A robot's wrist motor and its first gear pair form a closed, greased unit that must pull straight off the drive shaft without being opened. This wheel is the driven gear inside. Distances run from the joint between case and lid, positive toward the shaft.

- Two bearings, 15 x 24 x 5 mm, inner rings about 18.2 mm outside: one from -23 to -18 mm, one from 0 to +5 mm.
- Motor pinion: 18 teeth, module 1, 24 mm centres, teeth from -17 to -5 mm.
- Gear room: 17.5 mm radius, down to -18 mm.
- Drive shaft: 7.98 mm tail with a 2 x 2 x 8 mm round-ended key that stands 0.8 mm proud. It enters from +12 mm, the lid's outer face, and reaches +1 mm.
- A fixed tube of 15 mm bore surrounds that tail from +7 to +12 mm.
- 3.7 N m peak, 3000 rpm.
- 200 a year, in a shop without a gear grinder.

The shaft has to leave while the gear stays in mesh, so the wheel needs bearings of its own. I make wheel and hollow spindle in one piece, 35 mm long, which saves a joint and its play.

At 24 mm centres the wheel has 30 teeth. They are 10 mm wide, from -16 to -6 mm, inside the pinion's width. The 32 mm tip circle leaves 1.5 mm to the room's wall. Journals of 15.01 mm at both ends hold the bearings with a light press. Between them the body is 18 mm across, so its shoulders touch only the inner rings. Beyond the front bearing it drops to 14 mm and turns freely in the tube.

An 8 mm bore with a keyway runs right through, so one broach pass cuts it and the shaft simply slides in. The key's load is 3.7/0.004 = 925 N on 6 x 0.8 = 4.8 mm², or about 190 MPa. The thinnest wall over the keyway is 2 mm.

It's 16MnCr5, turned, hobbed and case-hardened, then ground on journals and bore. Teeth are 0.06 mm thin to allow for warp.

The part in build123d (millimetres):

```python
"""J5 case wheel. z = 0 is the rear bearing's outer end, 23 mm behind the joint between case and lid; z runs toward the shaft."""

import math
from typing import NamedTuple
from build123d import *

Z = Vector(0, 0, 1)
HERE = Location()


def up(z):
    return Pos(0, 0, z)


def polar(r, angle, about=(0, 0)):
    return about[0] + r * math.cos(math.radians(angle)), about[1] + r * math.sin(math.radians(angle))


def box(x0, x1, y0, y1, r=0):
    """Corners (x, y, radius) of a rectangle; r is one radius or four."""
    radii = r if isinstance(r, tuple) else (r,) * 4
    return [(x, y, k) for (x, y), k in zip(((x0, y0), (x1, y0), (x1, y1), (x0, y1)), radii)]


KEY = {8: (2, 1), 11: (4, 1.8), 12: (4, 1.8), 19: (6, 2.8)}  # DIN 6885 by shaft: width, depth in the hub
BEARING = {"6822": (110, 140, 16), "6813": (65, 85, 10), "6802": (15, 24, 5), "6901": (12, 24, 6), "7301": (12, 37, 12), "7201": (12, 32, 10), "7001": (12, 28, 8), "RA7008": (70, 86, 8)}
LEAD_IN = 0.5
SEAL_LEAD = (2.25, 4)


class Gear(NamedTuple):
    """A keyed spur gear: hub on z = 0, teeth at the far end."""
    module: float
    teeth: int
    face: float
    length: float
    hub: float
    bore: int
    recess: tuple = ()

    def centres(self, other):
        return self.module * (self.teeth + other.teeth) / 2


WRIST_WHEEL = Gear(1, 30, 10, 17.5, 19, 12)
CASE_WHEEL = WRIST_WHEEL._replace(length=17, hub=18, bore=8)  # it has bearings of its own, and the J5 drive shaft plugs into it
BACKLASH = 0.06  # of the module; there is no gear grinder, so it allows for the warp of case hardening
LID_T = 12
CASE_WHEEL_SUNK = 23


def fillets_of(corners):
    """For each corner of an outline: where its arc begins, its middle, where it ends, its radius, and whether it turns left."""
    arcs = []
    for k, (x, y, r) in enumerate(corners):
        here = Vector(x, y)
        back, ahead = ((Vector(*corners[j % len(corners)][:2]) - here).normalized() for j in (k - 1, k + 1))
        half = math.radians(back.get_angle(ahead)) / 2
        middle = here + (back + ahead).normalized() * (r / math.sin(half) - r) if r else here
        arcs.append((here + back * r / math.tan(half), middle, here + ahead * r / math.tan(half), r, ahead.cross(back).Z > 0))
    return arcs


def outline(corners, at=HERE):
    """A sketch of straight lines and corner radii."""
    arcs, edges = fillets_of(corners), []
    for (start, middle, end, r, _), following in zip(arcs, arcs[1:] + arcs[:1]):
        if r:
            edges.append(Edge.make_three_point_arc(start, middle, end))
        if (following[0] - end).length > 1e-6:
            edges.append(Edge.make_line(end, following[0]))
    return at * Face(Wire(edges))


def pad(corners, at, height, mode=Mode.ADD):
    return extrude(outline(corners, at), height, dir=Plane(at).z_dir, mode=mode)


def rod(at, d, height):
    return Solid.make_cylinder(d / 2, height, Plane(at))


def contour(steps, side, lead=0):
    """Points (r, z) along steps (start z, (d, end z), ...), outside (1) or inside (-1), with a lead-in on each edge that stands at least 0.6 mm proud."""
    z, points = steps[0], []
    for k, (d, end) in enumerate(steps[1:], 1):
        for at, way, other in ((z, 1, k - 1), (end, -1, k + 1)):
            drop = side * (d - steps[other][0]) / 2 if 0 < other < len(steps) else d
            c = 0 if drop < 0.6 else LEAD_IN if d > 20 else 0.3
            points += [(d / 2 - side * c, at), (d / 2, at + way * c)][::way] if c else [(d / 2, at)]
        z = end
    if lead:
        d, end = (steps[1][0], steps[0]) if lead < 0 else steps[-1]
        nose = [(d / 2 - SEAL_LEAD[0], end), (d / 2, end - lead * SEAL_LEAD[1])]
        points = nose + points[2:] if lead < 0 else points[:-2] + nose[::-1]
    return points


class Round(NamedTuple):
    """A turned shape: its steps outside and inside, and the end (-1 or 1) that a seal slides over."""
    outer: tuple
    inner: tuple = ()
    lead: int = 0


def turned(shape):
    inside = contour(shape.inner, -1) if shape.inner else [(0, shape.outer[0]), (0, shape.outer[-1][1])]
    return revolve(Face(Wire.make_polygon([(r, 0, z) for r, z in contour(shape.outer, 1, shape.lead) + inside[::-1]])), Axis.Z)


def tooth_outline(gear):
    """Involute teeth of 20 degrees as a hob leaves them, one tooth on +x."""
    m, pitch_r, angle = gear.module, gear.module * gear.teeth / 2, math.radians(20)
    base_r, root_r, tip_r = pitch_r * math.cos(angle), pitch_r - 1.25 * m, pitch_r + m

    def half(r):
        roll = math.acos(min(base_r / r, 1))
        return math.degrees((math.pi / 2 - BACKLASH) / gear.teeth + math.tan(angle) - angle - math.tan(roll) + roll)

    low, edges = root_r + 0.4 * m, []
    toe, step = half(low) + math.degrees(0.25 * m / root_r), 360 / gear.teeth
    for k in range(gear.teeth):
        a = k * step
        rise, fall = ([Vector(*polar(r, a + side * half(r))) for r in (low, pitch_r, tip_r)] for side in (-1, 1))
        edges += [Edge.make_line(polar(root_r, a - toe), rise[0]), Edge.make_three_point_arc(*rise), Edge.make_line(rise[2], fall[2]),
                  Edge.make_three_point_arc(*fall[::-1]), Edge.make_line(fall[0], polar(root_r, a + toe)), Edge.make_line(polar(root_r, a + toe), polar(root_r, a + step - toe))]
    return Face(Wire(edges))


def keyway(d, z0, length):
    width, depth = KEY[d]
    return pad(box(0, d / 2 + depth, -width / 2, width / 2), up(z0), length, Mode.SUBTRACT)


WHEEL_JOURNAL = 15.01
WHEEL_BEARING_W = BEARING["6802"][2]
CASE_WHEEL_BLANK = Round((0, (WHEEL_JOURNAL, WHEEL_BEARING_W), (CASE_WHEEL.hub, CASE_WHEEL.length - CASE_WHEEL.face), (CASE_WHEEL.module * (CASE_WHEEL.teeth + 2), CASE_WHEEL.length),
                          (CASE_WHEEL.hub, CASE_WHEEL_SUNK), (WHEEL_JOURNAL, CASE_WHEEL_SUNK + WHEEL_BEARING_W), (14, CASE_WHEEL_SUNK + LID_T)), (0, (CASE_WHEEL.bore, CASE_WHEEL_SUNK + LID_T)))


def gear_blank(gear, grinding=0):
    tip, bore = gear.module * (gear.teeth + 2), gear.bore - 2 * grinding
    outer = (0, (gear.hub, gear.length - gear.face), (tip, gear.length)) if gear.hub else (0, (tip, gear.length))
    return Round(outer, (0, (bore, gear.length - gear.recess[1]), (gear.recess[0], gear.length)) if gear.recess else (0, (bore, gear.length)))


gear = CASE_WHEEL
blank = CASE_WHEEL_BLANK

blank = blank or gear_blank(gear)
with BuildPart() as gaps:
    add(rod(up(gear.length - gear.face), gear.module * (gear.teeth + 4), gear.face))
    extrude(tooth_outline(gear), gear.length, dir=Z, mode=Mode.SUBTRACT)
with BuildPart() as wheel:
    turned(blank)
    add(gaps.part, mode=Mode.SUBTRACT)
    keyway(gear.bore, 0, blank.outer[-1][1])

result = wheel.part
```
